A backup power module for servers needs its type, ratings and serial code where a technician can read them once it is out of its drive tray.

- Surface: the flat, zinc-plated steel face of the case. It is free for 56 mm across and 80 mm along.
- Printed area needed: 40 × 11 mm.
- The case can reach 14.5 mm in height and the bay allows 15, so add no more than 0.3 mm.
- The module slides in and out of a tray. Edges must not lift in air of up to 55 °C over five years.
- 3,000 a year, each with its own serial number.

Each piece carries its own serial number, so it is printed separately and stuck on, not marked with a fixed tool. White polyester film stands the heat better than paper and gives a code good contrast. At 0.1 mm it uses a third of the height allowed.

The size is 44.5 × 13 mm. Round the 40 × 11 mm print that leaves 2.25 mm at the ends and 1 mm above and below, for drift between printing and cutting. Corners rounded by 1.3 mm are less likely to catch and peel than square ones when the module slides. It is die-cut from adhesive-backed stock.

CAD program (CadQuery, mm):

```python
"""Label."""

import cadquery as cq

LABEL_W = 44.5
LABEL_L = 13
LABEL_T = 0.1
LABEL_R = 1.3

result = (
    cq.Workplane("XY")
    .rect(LABEL_W, LABEL_L)
    .extrude(LABEL_T)
    .edges("|Z")
    .fillet(LABEL_R)
)
```
